A flat touch screen has to sit in a curved steel panel on a robot's nose. The panel is 2 mm thick with an outer radius of 202 mm, curved in height and straight across. Its window is 116 mm wide and spans 19° of the arc; two 4.5 mm holes for M4 screws lie on the window's centre line, 64 mm either side of its middle. The screen module is 116 x 62 mm with a lit area of 96 x 55 mm, and is fixed from behind by four 2.9 mm tapping screws, 9.5 mm long, at 53 mm either side and 24 mm up and down. Fingers press it all day indoors. The run is 200 a year.

One face must be flat and the other curved, in a small run, so I print it in PA12 powder and dye it black. An injection mould would have to be paid for by 200 parts a year.

The outside is a 2 mm flange, 140 x 78 mm, that follows the panel's 202 mm radius and hides the window's edge. Behind it a block fills the window, with 0.5 mm of play left and right and 1.7 mm above and below, and ends in a flat seat 190 mm from the arc's centre. That depth is chosen for the screws: at 24 mm off the centre line there are 12.6 mm of plastic above the seat, so a 2.3 mm pilot hole 9 mm deep still leaves 3.6 mm of skin. The price is a screen 14 mm below the surface at its middle. The opening is 96 x 55 mm with 2 mm corners, the same as the lit area.

CAD program (CadQuery, mm):

```python
"""Screen bezel. Sets the flat screen into the curved fascia. z points outward from the arc's centre."""

import math
import cadquery as cq

NOSE_R = 200
PANEL = 2  # thickness of the steel panel, and of the bezel's flange
CLEAR = {3: 3.4, 4: 4.5, 5: 5.5, 6: 6.6, 8: 9}  # clearance holes, ISO 273
SCREEN_AT, SCREEN_X, SCREEN_ANGLE, SCREEN_SEAT = (105, 33), 58, 9.5, 190  # half sizes of its window; its seat from the arc's centre
BEZEL_SCREWS = [(SCREEN_AT[0] + dx, SCREEN_AT[1]) for dx in (-64, 64)]
SCREEN_SCREWS = [(x, y) for x in (-53, 53) for y in (-24, 24)]

face, half = NOSE_R + PANEL, SCREEN_SEAT * math.tan(math.radians(SCREEN_ANGLE)) - 0.5
seat = cq.Workplane("XY", origin=(0, 0, SCREEN_SEAT))

# the space behind the flange, around the block that holds the screen
block = cq.Workplane("XY").rect(2 * SCREEN_X - 1, 2 * half).extrude(2 * face)
hollow = cq.Workplane("YZ").circle(face).extrude(2 * SCREEN_X, both=True).cut(block)

window = seat.rect(96, 55).extrude(20).edges("|Z").fillet(2)  # the lit area of a 4.3 inch screen
screen_holes = seat.pushPoints(SCREEN_SCREWS).circle(2.3 / 2).extrude(9)
bezel_holes = (
    cq.Workplane("XY", origin=(0, 0, face - 2 * PANEL))
    .pushPoints([(x - SCREEN_AT[0], 0) for x, _ in BEZEL_SCREWS])
    .circle(CLEAR[4] / 2)
    .extrude(4 * PANEL)
)

bezel = (
    seat.rect(2 * SCREEN_X + 24, 2 * half + 15)
    .extrude(30)
    .edges("|Z")
    .fillet(5)
    .intersect(cq.Workplane("YZ").circle(face + PANEL).extrude(2 * SCREEN_X, both=True))
    .cut(hollow)
    .cut(window)
    .cut(screen_holes)
    .cut(bezel_holes)
)

result = bezel
```
